This upright carries a turning load on a training stand and encloses its worm gear. It stands on a 168 x 200 mm foot plate. From that plate, a spindle axis lies at 525 mm and a worm axis, square to it, at 605 mm. The spindle's two bearings have 137 mm square flanges, M14 screws on a 105 mm square and a 45 mm shaft; the worm's have 86 mm flanges and M10 screws on a 64 mm square. Tapped strips sit inside, behind the screws. Each flange also gets two 5 mm pins: at ±26 mm, 58 above the spindle, and at ±14 mm, 36 below the worm. The 132 mm gear wheel enters from the top, and the 35.2 mm worm from the side. A cover with a 13 mm skirt closes the top, held by two M3 screws 144 mm apart. Proof load puts 13.1 kN down on one spindle bearing, 8.2 kN up on the other and 2.07 kN m at the foot. 200 a year.

A square tube gives four flat bearing seats and a closed gear case in one sawn piece. The 132 mm wheel needs more than 132 inside, so I take 150 x 150 x 6 in S355, 138 mm inside. Bending at the foot is only about 13 MPa; the wheel sets the size, not strength.

The tube is 680 mm long, which puts its top 32 mm above the worm flanges, clear of the cover's skirt. The spindle passes through 60 mm openings, and 44 mm lets the worm through. All are cut from one datum, to bring the gear centres close.

Screw holes are 15 and 11 mm, leaving play to centre the spindle's bearings and to adjust the backlash at the worm's. The 5 mm pin holes are drilled through flange and wall together once each flange is set. A 10 mm hole midway between each pair of screws takes a plug weld to the strip behind, and the flange then hides it. Two M3 holes are tapped into the wall's top edge for the cover.

The part in OpenSCAD (millimetres):

```openscad
/* Column. */

$fn = 96;

COLUMN = 150;
COLUMN_L = 680;
COLUMN_WALL = 6;
COLUMN_R = 9;
SPINDLE_DROP = 155; // below the column's top
CAP_SCREW = 3;
CAP_DRILL = 2.5;
CAP_TAP = 6;
CAP_DEEP = 8;
UCF209_BOLTS = 105;
UCF204_BOLTS = 64;
BIG_OPENING = 60;
BIG_HOLE = 15;
BIG_PINS = [52, 58];
WORM_OPENING = 44;
WORM_HOLE = 11;
WORM_PINS = [28, -36];
PLUG_HOLE = 10;
DOWEL_D = 5;
MODULE = 1.6;
TEETH = 80;
WORM_PITCH_D = 32;
CENTRES = (MODULE * TEETH + WORM_PITCH_D) / 2;
SPINDLE_UP = COLUMN_L - SPINDLE_DROP;
CAP_SCREWS = COLUMN - COLUMN_WALL;
eps = 0.01;

module rounded_square(across, r) {
    offset(r = r) offset(delta = -r) square(across, center = true);
}

// The holes in the column's wall under one bearing, about the shaft.
module seat_holes(bolts, opening, hole, pins) {
    linear_extrude(2 * COLUMN, center = true) {
        circle(d = opening);
        for (a = [-1, 1]) {
            for (b = [-1, 1])
                translate([a * bolts / 2, b * bolts / 2]) circle(d = hole);
            translate([a * bolts / 2, 0]) circle(d = PLUG_HOLE);
            translate([a * pins[0] / 2, pins[1]]) circle(d = DOWEL_D);
        }
    }
}

module cap_hole() {
    translate([0, 0, -CAP_DEEP]) cylinder(h = CAP_DEEP + eps, d = CAP_DRILL);
    translate([0, 0, -CAP_TAP]) cylinder(h = CAP_TAP + eps, d = CAP_SCREW);
}

module inside() {
    translate([0, 0, -eps])
        linear_extrude(COLUMN_L + 2 * eps)
            rounded_square(COLUMN - 2 * COLUMN_WALL, COLUMN_R - COLUMN_WALL);
}

module column() {
    difference() {
        linear_extrude(COLUMN_L) rounded_square(COLUMN, COLUMN_R);
        inside();

        translate([0, 0, SPINDLE_UP])
            rotate([90, 0, 90])
                seat_holes(UCF209_BOLTS, BIG_OPENING, BIG_HOLE, BIG_PINS);
        translate([0, 0, SPINDLE_UP + CENTRES])
            rotate([90, 0, 0])
                seat_holes(UCF204_BOLTS, WORM_OPENING, WORM_HOLE, WORM_PINS);

        for (side = [-1, 1])
            translate([side * CAP_SCREWS / 2, 0, COLUMN_L]) cap_hole();
    }
}

column();
```
